This is the base of a singing-bird toy: it stands on the table and houses the electrics. Datum: table plane and cage axis, front at -Y, mm.
- Three AA cells (to 14.5 x 50.5) lie flat, changed from below. Contact plates 0.4 thick with 1.1 buttons, 12.7 and 27.4 wide, press in at each end. A 5 mm spring, 8.2 long when free, sits over the button at each minus pole and pushes the cell onto its plus button. A reversed cell must not connect.
- Door 59.6 x 47.2 x 2, centre (0, 10); tongues at x ±21; screw 2.3 x 14 at (0, 38.5).
- Deck: radius 48.15, underside z 28.2; 5 mm bosses end at z 19.5, at (±37, -17) and (±14, 39.4); 2.3 x 8 screws from below.
- Cage: four stirrups, 8 wide, on the diagonals, clip under the deck's edge. They reach down inside the wall to z 23, where their outside is at radius 47.7.
- Speaker, 27 diameter, facing down at (-8, -29.7).
- Slide switch 5.8 x 10.6 at (-37.5, 0), travel 3.
- Board underside z 16.5: screw (8, -18.9), peg (26.8, -19), 6 mm microphone (23.3, -32).
- Brick-wall look, under 110 across.
- 200,000 a year, cheap.

Cheap, detailed and made in quantity means one ABS moulding. I want a straight pull, so everything follows the vertical. The brick courses step in downward, from 50 mm radius at the rim to 48 at the floor, and the upright joints widen downward, so the wall needs no slides. The floor is 1.5 mm.

The battery well is part of the floor, open below. Its roof at z 24.2 leaves the thickest cell 0.2 mm of room above the door. In front of each contact button stand two lips with a 6.2 mm gap. They pass a cell's pip but stop its flat end 0.7 mm short of the button.

The deck's screws go up inside four hollow pillars, whose cups at z 19.5 centre the bosses. Round seats, ribs and pegs place speaker, switch and board. A close collar leads sound from a 3 mm port to the microphone. Inside corners along the well's roof get 0.7 mm radii. Three feet stand steady on any table.

CAD program (CadQuery, mm):

```python
"""Tub."""

import cadquery as cq

DRAFT = 1
PLAY = 0.25
LEAD_IN = 0.35
CORNER_R = 0.7
RIM_Z, FLOOR_Z, WALL = 29.5, 7.5, 1.5
INSIDE_Z = FLOOR_Z + WALL
COURSES = [(RIM_Z, 22.8, 50, 49.7), (22.8, 15.4, 49.3, 49.05), (15.4, 9, 48.65, 48.4), (9, FLOOR_Z, 48, 47.9)]  # top, bottom, their radii
BORE_TOP, BORE_FLOOR = 48.5, 46.6
BRICKS, MORTAR_W, MORTAR_DEEP = 20, 0.9, 0.33
FEET, FRONT = 3, 270
FOOT_T, SCALLOP_W, TOE_H, TOE_W = 2, 31, 3, 4.4
SCREW_L = 8
PILOT_D = 1.8
CLEAR_D = 2.5
BOSS_D = 5
PILLARS = [(-37, -17), (37, -17), (-14, 39.4), (14, 39.4)]
PILLAR_D, PILLAR_BORE, PILLAR_Z, PILLAR_CUP = 7.6, 5.2, 19.5, 1
CELL_L = 50.3
CELL_PITCH = 14.7
CELLS = [(-CELL_PITCH, -1), (0, 1), (CELL_PITCH, -1)]  # across the well, and the end that its plus pole points to
WELL_Y, WELL_L, WELL_W, WELL_R, WELL_TOP, WELL_WALL, WELL_DRAFT = 10, 57, 44.6, 1, 24.2, 1.4, 0.6
SIGN_X, SIGN_L, SIGN_W, SIGN_DEEP = 17, 5, 1.2, 0.3
DOOR_T = 2
DOOR_R = 2.5
EAR_D = 7.6
EAR_W = 16
EAR_Y = 28.5
HEAD_SINK = 2
LEDGE_Z = FLOOR_Z + DOOR_T
EAR_Z = LEDGE_Z + HEAD_SINK
RECESS_L, RECESS_W, RECESS_R = WELL_L + 3, WELL_W + 3, 0.5
TONGUE_X = 21
TONGUE_W = 7
TONGUE_T = 1.8
NAIL_X, NAIL_L, NAIL_W = 20, 8, 2.2
DOOR_SCREW_L = 14
WAIST_L = 8
CONTACT_W = 12.2
CONTACT_SLOT = 1.1
CONTACT_LIP = 1.1
POLE_GAP = 6.2
TAG_W = 2.8
SPEAKER_AT = (-8, -29.7)
SPEAKER_D = 27
SPEAKER_Z = 9.8
SPEAKER_H = 5
GRILLE_D, GRILLE_RINGS = 1.8, [(0, 1), (4.5, 6), (9, 12)]
SWITCH_AT = (-37.5, 0)
SWITCH_SIZE = (5.8, 10.6, 5)
KNOB = 3
SWITCH_TRAVEL = 3
FLANGE_PITCH = 15
FLANGE_HOLE = 2.2
BOARD_AT = (13, -26)
BOARD_Z = 16.5
BOARD_SCREW, BOARD_PEG, BOARD_REST, PEG_D = (-5, 7.1), (13.8, 7), (-4.2, -8.4), 2
MIC_AT = (10.3, -6)
MIC_D = 6
PORT_D = 3
COLLAR_H = 5
KEEPERS, KEEPER_L, KEEPER_Z = [(-27.5, -15.9, 0), (14, -15.9, 0), (32.1, 12, 90), (32.1, 0, 90)], 3, 15.5  # x, y, turn


def level(z):
    return cq.Workplane("XY", origin=(0, 0, z))


def contact_places():
    """Each end wall holds a bridge and a single contact: (end, middle across the well, width)."""
    return [(end, end * y, w) for end in (1, -1) for y, w in ((CELL_PITCH, CONTACT_W), (-CELL_PITCH / 2, CONTACT_W + CELL_PITCH))]


def rounded_rect(x, y, z, length, width, r):
    """A rectangle with round corners, ready to extrude."""
    return cq.Workplane("XY", origin=(x, y, z)).sketch().rect(length, width).vertices().fillet(r).finalize()


def door_slab(grow, z, height):
    """The outline of the recess in the tub, which has room for a fingernail beside the door's ear."""
    slab = rounded_rect(0, WELL_Y, z, RECESS_L + 2 * grow, RECESS_W + 2 * grow, DOOR_R + grow).extrude(height)
    ear = rounded_rect(0, WELL_Y + EAR_Y - EAR_D / 2 + CORNER_R, z, EAR_W + 2 * grow, 2 * EAR_D + 2 * grow, EAR_D / 2 + grow).extrude(height)
    nail = rounded_rect(NAIL_X, WELL_Y + RECESS_W / 2, z, NAIL_L + 2 * grow, 2 * NAIL_W + 2 * grow, NAIL_W / 2 + grow).extrude(height)
    return slab.union(ear).union(nail)


def roots_at(part, z):
    """The edges where something rises from the level face at that height."""
    return [edge for face in part.faces("|Z").vals() if abs(face.Center().z - z) < 0.01 for wire in face.innerWires() for edge in wire.Edges()]


def cone(x, y, z, r_bottom, r_top, height):
    return cq.Solid.makeCone(r_bottom, r_top, height, cq.Vector(x, y, z), cq.Vector(0, 0, 1))


def on_board(x, y):
    return BOARD_AT[0] + x, BOARD_AT[1] + y


r = COURSES[-1][3]
scallop = (
    cq.Workplane("YZ")
    .moveTo(0, 0)
    .lineTo(TOE_W / 2 - 0.4, 0)
    .lineTo(TOE_W / 2, 0.4)
    .lineTo(TOE_W / 2 + 0.3, TOE_H - 1.3)
    .radiusArc((TOE_W / 2 + 1.6, TOE_H), 1.8)
    .threePointArc((SCALLOP_W * 0.31, TOE_H + 1.6), (SCALLOP_W / 2, FLOOR_Z))
    .lineTo(0, FLOOR_Z)
    .mirrorY()
    .extrude(r + 1)
)
foot = (
    cq.Workplane("XZ")
    .polyline([(r - FOOT_T, FLOOR_Z), (r - FOOT_T + 0.15, 0), (r - 0.3, 0), (r, FLOOR_Z)])
    .close()
    .revolve(360, (0, 0, 0), (0, 1, 0))
    .intersect(scallop)
)

# The door's recess and the room for cells and contacts, both rounded where their walls meet the roof
recess = door_slab(0, FLOOR_Z, DOOR_T).faces(">Z").edges().fillet(RECESS_R)

room = rounded_rect(0, WELL_Y, LEDGE_Z, WELL_L - 2 * (CONTACT_SLOT + CONTACT_LIP), WELL_W, WELL_R).extrude(WELL_TOP - LEDGE_Z, taper=WELL_DRAFT)
# Two ribs part the cells
ribs = (
    level(WELL_TOP)
    .pushPoints([(0, WELL_Y - CELL_PITCH / 2), (0, WELL_Y + CELL_PITCH / 2)])
    .rect(CELL_L - 10, WELL_WALL)
    .extrude(-4, taper=DRAFT)
)
room = room.cut(ribs).faces(">Z").edges().fillet(CORNER_R)
# The lips stand 0.7 proud of each plus button and pass only a cell's pip, so a reversed cell makes no contact
slots = [(end * (WELL_L - CONTACT_SLOT) / 2, y, CONTACT_SLOT, width + 0.4) for end, y, width in contact_places()]
slots += [(end * (WELL_L / 2 - CONTACT_SLOT - CONTACT_LIP), y, 2 * CONTACT_LIP + CONTACT_SLOT, POLE_GAP) for y, _ in CELLS for end in (1, -1)]
for x, y, length, width in slots:
    room = room.union(level(LEDGE_Z).center(x, WELL_Y + y).rect(length, width).extrude(WELL_TOP - LEDGE_Z, taper=WELL_DRAFT))
room = room.faces(">Z").edges("<X or >X").fillet(CORNER_R)

# Floor, and on it the battery well with the door's ledge
tub = level(FLOOR_Z).circle(BORE_FLOOR + WALL / 2).extrude(WALL)
tub = tub.union(door_slab(WELL_WALL, INSIDE_Z, LEDGE_Z + WELL_WALL - INSIDE_Z))
tub = tub.union(
    rounded_rect(0, WELL_Y, LEDGE_Z, WELL_L + 2 * WELL_WALL, WELL_W + 2 * WELL_WALL, WELL_R + WELL_WALL)
    .extrude(WELL_TOP + WELL_WALL - LEDGE_Z, taper=WELL_DRAFT)
)
tub = tub.faces(">Z").edges().fillet(CORNER_R + WELL_WALL)
tub = tub.newObject(roots_at(tub, INSIDE_Z) + roots_at(tub, LEDGE_Z + WELL_WALL)).fillet(CORNER_R)

# Each course steps in over a sloping bed joint, so that the bricks draw straight out of the mould
outside = [p for top, bottom, r0, r1 in COURSES for p in ((r0, top), (r1, bottom + (MORTAR_W if bottom > FLOOR_Z else 0)))]
inside = [(0, FLOOR_Z), (0, INSIDE_Z), (BORE_FLOOR - 0.6, INSIDE_Z), (BORE_FLOOR, INSIDE_Z + 0.6), (BORE_TOP, RIM_Z)]
tub = tub.union(cq.Workplane("XZ").polyline(outside + inside).close().revolve(360, (0, 0, 0), (0, 1, 0)))

# The door screw's boss
ear = level(LEDGE_Z).center(0, WELL_Y + EAR_Y)
tub = tub.union(ear.circle(EAR_D / 2 + WELL_WALL - 0.2).extrude(HEAD_SINK + WELL_WALL))
tub = tub.cut(level(LEDGE_Z).center(0, WELL_Y + EAR_Y).circle(EAR_D / 2).extrude(HEAD_SINK))
tub = tub.union(level(EAR_Z).center(0, WELL_Y + EAR_Y).circle(BOSS_D / 2 + 0.1).extrude(DOOR_SCREW_L - 1, taper=DRAFT))
tub = tub.cut(recess).cut(room)

# Plus and minus signs in the roof show which way each cell goes
tub = tub.cut(
    level(WELL_TOP)
    .pushPoints([(end * SIGN_X, WELL_Y + y) for y, _ in CELLS for end in (1, -1)])
    .rect(SIGN_W, SIGN_L)
    .extrude(SIGN_DEEP)
)
tub = tub.cut(
    level(WELL_TOP)
    .pushPoints([(plus * SIGN_X, WELL_Y + y) for y, plus in CELLS])
    .rect(SIGN_L, SIGN_W)
    .extrude(SIGN_DEEP)
)
tub = tub.cut(
    level(WELL_TOP - CORNER_R)
    .pushPoints([(end * (WELL_L / 2 - 0.6), WELL_Y + end * CELL_PITCH) for end in (1, -1)])
    .rect(0.9, TAG_W + 0.6)
    .extrude(CORNER_R + WELL_WALL)
)

# The door screw's thread backs out into the wide part of its hole
clear, start, end = CLEAR_D / 2, FLOOR_Z + HEAD_SINK + WAIST_L, EAR_Z + DOOR_SCREW_L - 1
tub = tub.cut(
    cq.Workplane("XZ", origin=(0, WELL_Y + EAR_Y, 0))
    .polyline([
        (0, EAR_Z), (clear + 0.15 + LEAD_IN, EAR_Z), (clear + 0.15, EAR_Z + LEAD_IN), (clear + 0.08, start - 0.4),
        (PILOT_D / 2 + 0.02, start), (PILOT_D / 2 - 0.05, end), (0, end),
    ])
    .close()
    .revolve(360, (0, 0, 0), (0, 1, 0))
)
tub = tub.cut(
    level(INSIDE_Z)
    .pushPoints([(x, WELL_Y - RECESS_W / 2) for x in (-TONGUE_X, TONGUE_X)])
    .rect(TONGUE_W + 0.6, 4.4)
    .extrude(TONGUE_T + 0.5)
)

# Keepers hold the battery leads against the well's wall
for x, y, turn in KEEPERS:
    tub = tub.union(
        level(INSIDE_Z)
        .transformed(offset=(x, y, 0), rotate=(0, 0, turn))
        .rect(KEEPER_L, WELL_WALL + 0.2)
        .extrude(KEEPER_Z - INSIDE_Z, taper=DRAFT)
    )

# Hollow pillars for the deck's screws; a cup on each finds the deck's boss
tub = tub.union(level(INSIDE_Z).pushPoints(PILLARS).circle(PILLAR_D / 2 + 0.1).extrude(PILLAR_Z + PILLAR_CUP - INSIDE_Z, taper=WELL_DRAFT))
tub = tub.cut(level(FLOOR_Z).pushPoints(PILLARS).circle(PILLAR_BORE / 2).extrude(PILLAR_Z - WALL - FLOOR_Z, taper=WELL_DRAFT))
for x, y in PILLARS:
    tub = tub.cut(cone(x, y, PILLAR_Z, BOSS_D / 2 + 0.05, BOSS_D / 2 + 0.25, PILLAR_CUP))
tub = tub.cut(level(PILLAR_Z - 2 * WALL).pushPoints(PILLARS).circle(CLEAR_D / 2).extrude(4 * WALL))

# Speaker seat and grille
tub = tub.union(level(INSIDE_Z).center(*SPEAKER_AT).circle(SPEAKER_D / 2 + PLAY + WELL_WALL).extrude(SPEAKER_Z + 2 - INSIDE_Z))
tub = tub.cut(level(INSIDE_Z).center(*SPEAKER_AT).circle(SPEAKER_D / 2 - 1).extrude(SPEAKER_H))
tub = tub.cut(cone(*SPEAKER_AT, SPEAKER_Z, SPEAKER_D / 2 + 0.1, SPEAKER_D / 2 + 0.25, 2))
for radius, count in GRILLE_RINGS:
    tub = tub.cut(level(FLOOR_Z).center(*SPEAKER_AT).polarArray(radius, 0, 360, count).circle(GRILLE_D / 2).extrude(WALL))
tub = tub.cut(level(FLOOR_Z).center(*on_board(*MIC_AT)).circle(PORT_D / 2).extrude(WALL))
tub = tub.cut(level(FLOOR_Z).center(*SWITCH_AT).rect(KNOB + 0.6, KNOB + SWITCH_TRAVEL + 0.8).extrude(WALL))

# Two ribs and two pegs for the switch
tub = tub.union(
    level(INSIDE_Z)
    .center(*SWITCH_AT)
    .rarray(SWITCH_SIZE[0] + PLAY + WELL_WALL, 1, 2, 1)
    .rect(WELL_WALL, SWITCH_SIZE[1])
    .extrude(2.9)
)
tub = tub.union(
    level(INSIDE_Z)
    .center(*SWITCH_AT)
    .rarray(1, FLANGE_PITCH, 1, 2)
    .circle((FLANGE_HOLE - PLAY) / 2)
    .extrude(2.9)
)

# A close collar leads the sound from the port to the microphone
bore = MIC_D / 2 + 0.1
tub = tub.union(cq.Workplane(obj=cone(*on_board(*MIC_AT), INSIDE_Z, bore + WELL_WALL - 0.1, bore + WELL_WALL - 0.2, COLLAR_H)))
tub = tub.cut(cone(*on_board(*MIC_AT), INSIDE_Z, bore - 0.05, bore + 0.02, COLLAR_H))
tub = tub.cut(cone(*on_board(*MIC_AT), INSIDE_Z + COLLAR_H - LEAD_IN, bore, bore + LEAD_IN, LEAD_IN))

# Board posts: a screw, a peg and a rest
for spot, d in ((BOARD_SCREW, BOSS_D), (BOARD_PEG, 3.4), (BOARD_REST, 2.4)):
    tub = tub.union(level(INSIDE_Z).center(*on_board(*spot)).circle(d / 2).extrude(BOARD_Z - INSIDE_Z, taper=DRAFT))
tub = tub.union(cq.Workplane(obj=cone(*on_board(*BOARD_PEG), BOARD_Z, PEG_D / 2, PEG_D / 2 - 0.2, 2)))
tub = tub.cut(cone(*on_board(*BOARD_SCREW), INSIDE_Z - 0.2, PILOT_D / 2 - 0.06, PILOT_D / 2 + 0.02, SCREW_L))

# Mortar joints and feet
for (top, bottom, r0, r1), shift in zip(COURSES[1:3], (180 / BRICKS, 0)):
    joint = (
        cq.Workplane("XY", origin=(r0 - MORTAR_DEEP + 1, 0, top))
        .rect(2, MORTAR_W - 0.15)
        .workplane(offset=bottom - top)
        .center(r1 - r0, 0)
        .rect(2, MORTAR_W + 0.15)
        .loft(ruled=True)
        .val()
    )
    joints = [joint.rotate(cq.Vector(0, 0, 0), cq.Vector(0, 0, 1), FRONT + shift + i * 360 / BRICKS) for i in range(BRICKS)]
    tub = tub.cut(cq.Workplane("XY").newObject(joints))
for i in range(FEET):
    tub = tub.union(foot.rotate((0, 0, 0), (0, 0, 1), FRONT + i * 360 / FEET))

result = tub
```
